A robot's control board sits in a plastic box, 164 × 114 mm outside with 5 mm corner radii, and all its leads plug in through the top. Fifty closures a year are needed. From the box's centre, twelve M12 panel sockets stand in two rows at ±35 mm, six in each, from −50 to 50 mm at 20 mm pitch; each has a 16 mm flange above, a 15 mm hexagon nut below and 10 mm of thread. Screws of 2.9 mm go into posts at ±77 and ±52 mm, and those posts stop the closure where a foam gasket on the rim is squeezed from 1.5 to 1 mm. Plugs are pushed in and pulled by hand.

Everything that this part does happens in one plane, so it is a flat plate: 5052 sheet, 1.5 mm thick, laser-cut in one pass with all sixteen holes.

Metal suits the sockets, whose nuts clamp it hard; a plastic sheet would creep under them and loosen the seal. At 1.5 mm the sockets' 10 mm threads still have ample length for a 3 mm nut. The socket holes are 12.3 mm. At 20 mm pitch the nuts' corners, 17.3 mm across, pass each other by 2.7 mm.

The outline follows the box, 164 × 114 mm with 5 mm corners, so the plate covers the whole gasket. Four 3.4 mm holes clear the screws. The laser leaves the outline's edges sharp, where hands reach for the plugs, so 0.3 mm is taken off them, above and below, after cutting. At the very edge the foam then has 1.3 mm instead of 1, which still squeezes it. The plate needs no bent rim, as the posts set the squeeze. Whether the long sides press the foam enough between screws is to be tested.

CAD program (build123d, mm):

```python
"""Box lid."""

from build123d import *

SIDES = (-1, 1)  # left, right
CLEAR = {3: 3.4, 4: 4.5, 5: 5.5, 6: 6.6, 8: 9, 10: 11, 12: 13.5, 16: 17.5}  # clearance holes, ISO 273
EDGE_BREAK = 0.3  # off cut edges that a hand meets
BOX = (164, 114, 46)
LID_T = 1.5
LID_SOCKET_D = 12
BOX_SCREWS = [(a * (BOX[0] / 2 - 5), b * (BOX[1] / 2 - 5)) for a in SIDES for b in SIDES]
BOARD_PLUGS = {name: (-50 + 20 * k, y) for y, row in ((35, ("computer", "steering motor", "supply", "contactor", "brake", "stop")),
                                                      (-35, ("steering encoder", "left sonars", "right sonars", "traction", "head", "horn"))) for k, name in enumerate(row)}
Z = Vector(0, 0, 1)


def cutters(holes):
    """What these holes take away. A tap drill goes two pitches further than its thread."""
    solids = []
    for hole in holes:
        plane, r = Plane(hole["at"], z_dir=hole["along"]), hole["d"] / 2
        solids.append(Solid.make_cylinder(r, hole["depth"], plane))
        if "pitch" in hole:
            solids.append(Solid.make_cylinder(r - hole["pitch"] / 2, hole["depth"] + 2 * hole["pitch"], plane))
        if "sink" in hole:
            solids.append(Solid.make_cone(hole["sink"] / 2, 0, hole["sink"] / 2, plane))
    return solids


def oblong(x0, x1, y0, y1):
    return [(x0, y0), (x1, y0), (x1, y1), (x0, y1)]


outline = oblong(-BOX[0] / 2, BOX[0] / 2, -BOX[1] / 2, BOX[1] / 2)
t = LID_T
radius = 5
circles = [*((x, y, CLEAR[3]) for x, y in BOX_SCREWS), *((x, y, LID_SOCKET_D + 0.3) for x, y in BOARD_PLUGS.values())]
windows = ()
holes = ()

with BuildPart() as piece:
    with BuildSketch() as blank:
        Polygon(*outline, align=None)
        for window in windows:
            Polygon(*window, align=None, mode=Mode.SUBTRACT)
        fillet(blank.vertices(), radius)
        for x, y, d in circles:
            with Locations((x, y)):
                Circle(d / 2, mode=Mode.SUBTRACT)
    extrude(amount=t, dir=Z)
    chamfer([edge for face in piece.faces().filter_by(Axis.Z) for edge in face.outer_wire().edges()], EDGE_BREAK)  # the outline, above and below
    if holes:
        add(cutters(holes), mode=Mode.SUBTRACT)

result = piece.part
```
